Cover the live electronics at the back of a warehouse robot, 500 a year. It gets knocked by totes. x is forward from the axle, y left, z from the floor.

- Sides tuck inside steel skins: inner faces y ±448, top edge z 226, falling to 216 at x −492. The rounded end stays within 738 mm of the axle, and a scanner looks out under it, from z 135 to 185.
- Front cover begins at x −112.
- Posts with M6 threads: tops at z 361, x −585, y ±194; and z 237, x −268, y ±386.
- Two mast columns: x −275 to −115, y ±298 to ±362.
- A tray's rear edge passes at x −627, z 364.4.
- Cables reach z 345 within y ±210.
- A charging block, 150 × 72 mm, pokes out at y 0, z 240, and must not touch.
- Stop button and key switch on top at y −375, x −515 and −452; push button at the rear, y −97, z 240. All need 22.3 mm holes; the first two have key notches.
- Two corner lights with leads.

A shell this large, at 500 a year, suits vacuum forming: one tool, then routing. ABS stands knocks, and the V0 grade is chosen because live parts lie beneath. The finished wall is drawn 3 mm thick. Forming stretches the sheet to about 1.7 times its area, so a 3 mm sheet would thin to about 1.8 mm on average. A 5 mm sheet leaves about 2.9 mm; it is formed in a hollow tool, which holds the outside to size.

The form must leave its tool, so the outer walls lean 4 degrees and the raised middle 10 degrees. At the sides, its lower edge, z 190, is 0.5 mm inside the skins and laps them by 26 to 36 mm; at the end it stays above the scanner's view.

The middle rises to z 364, just under the tray, which leaves room for the cables. Beside it, shoulders slope up from z 240 to 295 and carry the button and switch.

A broad notch clears both columns, by 4 mm behind and 6 mm outside. The rear has a flat for the charging block, whose window leaves 2 mm all round, so a docking push never reaches the plastic. Four 7 mm holes over the posts allow for forming error.

CAD program (CadQuery, mm):

```python
"""Rear cover."""

import math
import cadquery as cq

SIDES = (1, -1)  # left, then right
HALF, NOSE_R, CORNER_R = 450, 740, 170
CORNER_ANGLE = math.asin((HALF - CORNER_R) / (NOSE_R - CORNER_R))
CORNER_X, CORNER_Y = (NOSE_R - CORNER_R) * math.cos(CORNER_ANGLE), HALF - CORNER_R
SHELL, COVER_LOW, COVER_INSET, DRAFT, COVER_SEAM = 3, 190, 2.5, 4, -113
WAIST_Z, SHOULDER_Z, HUMP_Z, HUMP_Y, HUMP_X, HUMP_INSET = 240, 295, 364, 275, -290, 36
SHOULDER_SLOPE = (-420, -290)
NOTCH_X, NOTCH_Y = -279, 368
CONTACT_X = -724
CONTACT_Z = 240
RELEASE_Y = -97
CONTACT_BLOCK = (150, 72, 8)
CONTACT_BLOCK_T = 20
CONTACT_SEAM = 2
DOCK_X = -715
PANEL_HOLE, KEY_R, KEY_D = 22.3, 11.5, 3.2  # IEC 60947-5-1 panel hole, and the notch that keeps a button from turning
LIGHT_Z = 191
LIGHT_ARC = 52
TRAY_Y = 205


def both(points):
    return [(x, s * y) for s in SIDES for x, y in points]


def block(x0, x1, y0, y1, z0, z1):
    return cq.Workplane("XY", origin=(x0, y0, z0)).box(x1 - x0, y1 - y0, z1 - z0, centered=False)


def barrel(d, z0, z1, origin, axis, along):
    """A cylinder from z0 to z1 along an axis through origin."""
    return cq.Workplane(cq.Plane(origin, along, axis)).workplane(offset=z0).circle(d / 2).extrude(z1 - z0)


def lean(z):
    """How far the drafted wall of a base cover lies inside the outline at that height."""
    return COVER_INSET + (z - COVER_LOW) * math.tan(math.radians(DRAFT))


def touches(part, edge):
    middle = cq.Vertex.makeVertex(*edge.positionAt(0.5).toTuple())
    return part.val().distance(middle) < 0.01


HUMP_POSTS = both([(-585, TRAY_Y - 11)])
WAIST_POSTS = both([(-268, 386)])
REAR_STOP, KEY_SWITCH = (-515, -375), (-452, -375)


def rear_form(wall):
    """The rear cover as a solid, less a wall: shoulders that rise toward the back, and the hump under the lowest tray."""
    low, end = COVER_LOW - 10, COVER_SEAM + 20
    inset = lean(low) + wall
    side, reach = HALF - inset, NOSE_R - inset
    corner_x, corner_y = -reach * math.cos(CORNER_ANGLE), reach * math.sin(CORNER_ANGLE)
    flat = CONTACT_X + inset - lean(CONTACT_Z)  # a flat for the charging contacts
    r = 120 - wall
    flat_y = math.sqrt((reach - r) ** 2 - (flat + r) ** 2)
    round_x, round_y = (flat + r) * reach / (reach - r), flat_y * reach / (reach - r)
    plan = (
        cq.Workplane("XY", origin=(0, 0, low))
        .moveTo(end, side)
        .lineTo(-CORNER_X, side)
        .tangentArcPoint((corner_x, corner_y), relative=False)
        .tangentArcPoint((round_x, round_y), relative=False)
        .tangentArcPoint((flat, flat_y), relative=False)
        .lineTo(flat, -flat_y)
        .tangentArcPoint((round_x, -round_y), relative=False)
        .tangentArcPoint((corner_x, -corner_y), relative=False)
        .tangentArcPoint((-CORNER_X, -side), relative=False)
        .lineTo(end, -side)
        .close()
        .extrude(130, taper=DRAFT)
    )

    top, waist, shift = SHOULDER_Z - wall, WAIST_Z - wall, 0.2 * wall
    foot, brow = (SHOULDER_SLOPE[1] - shift, waist), (SHOULDER_SLOPE[0] - shift, top)
    profile = (
        cq.Workplane("XZ", origin=(0, HALF + 10, 0))
        .polyline([(-NOSE_R, 0), (0, 0), (0, waist), foot, brow, (-NOSE_R, top)])
        .close()
        .extrude(2 * (HALF + 10))
        .edges(cq.selectors.NearestToPointSelector((foot[0], 0, foot[1])))
        .fillet(40 + wall)
        .edges(cq.selectors.NearestToPointSelector((brow[0], 0, brow[1])))
        .fillet(60 - wall)
    )
    shoulders = (
        plan.intersect(profile)
        .edges()
        .filter(lambda e: e.BoundingBox().zmin > COVER_LOW and (abs(e.Center().y) > 1 or e.Center().x < -700))
        .fillet(14 - wall)
    )
    hump = hump_form(wall)
    return (
        shoulders.union(hump)
        .edges()
        .filter(lambda e: touches(shoulders, e) and touches(hump, e))
        .fillet(6 + wall)
    )


def hump_form(wall):
    reach, front, side = NOSE_R - HUMP_INSET + 12 - wall, HUMP_X - wall, HUMP_Y - wall
    r_back, r_front = 70 - wall, 45 - wall
    back_x = -math.sqrt((reach - r_back) ** 2 - (side - r_back) ** 2)
    scale = reach / (reach - r_back)
    round_x, round_y = back_x * scale, (side - r_back) * scale
    return (
        cq.Workplane("XY", origin=(0, 0, WAIST_Z - 10))
        .moveTo(front, r_front - side)
        .lineTo(front, side - r_front)
        .tangentArcPoint((front - r_front, side), relative=False)
        .lineTo(back_x, side)
        .tangentArcPoint((round_x, round_y), relative=False)
        .tangentArcPoint((round_x, -round_y), relative=False)
        .tangentArcPoint((back_x, -side), relative=False)
        .lineTo(front - r_front, -side)
        .tangentArcPoint((front, r_front - side), relative=False)
        .close()
        .extrude(HUMP_Z - WAIST_Z + 10 - wall, taper=10)
        .faces(">Z")
        .edges()
        .fillet(14 - wall)
    )


def contact_window():
    """The contact block stands through the cover without touching it."""
    y, z = (size / 2 + CONTACT_SEAM for size in CONTACT_BLOCK[:2])
    return (
        block(DOCK_X - CONTACT_BLOCK_T, DOCK_X, -y, y, CONTACT_Z - z, CONTACT_Z + z)
        .edges("|X")
        .fillet(CONTACT_BLOCK[2] + CONTACT_SEAM)
    )


mast_notch = block(NOTCH_X, COVER_SEAM + 30, -NOTCH_Y, NOTCH_Y, 0, HUMP_Z).edges("|Z").fillet(9)

cover = (
    rear_form(0)
    .cut(rear_form(SHELL))
    .intersect(block(-NOSE_R, COVER_SEAM - 1, -HALF, HALF, COVER_LOW, HUMP_Z + 1))
    .cut(mast_notch)
)

for posts, z in ((HUMP_POSTS, HUMP_Z), (WAIST_POSTS, WAIST_Z)):
    cover = cover.cut(cq.Workplane("XY", origin=(0, 0, z)).pushPoints(posts).circle(7 / 2).extrude(-SHELL))

light_angle = math.radians(88 - LIGHT_ARC / 2)
for s in SIDES:
    out = cq.Vector(-math.cos(light_angle), s * math.sin(light_angle), 0)
    lead = cq.Vector(-CORNER_X, s * CORNER_Y, LIGHT_Z + 7) + out * (CORNER_R - lean(LIGHT_Z + 7))
    cover = cover.cut(barrel(5.5, -5, 1, lead, out, (0, 0, 1)))

for x, y in (REAR_STOP, KEY_SWITCH):
    cover = cover.cut(barrel(PANEL_HOLE, -6, 2, (x, y, SHOULDER_Z), (0, 0, 1), (1, 0, 0)))
    cover = cover.cut(barrel(KEY_D, -6, 2, (x + KEY_R, y, SHOULDER_Z), (0, 0, 1), (1, 0, 0)))

release_axis = (-math.cos(math.radians(DRAFT)), 0, math.sin(math.radians(DRAFT)))
cover = cover.cut(barrel(PANEL_HOLE, -6, 2, (CONTACT_X, RELEASE_Y, CONTACT_Z), release_axis, (0, 1, 0)))
cover = cover.cut(contact_window())

result = cover
```
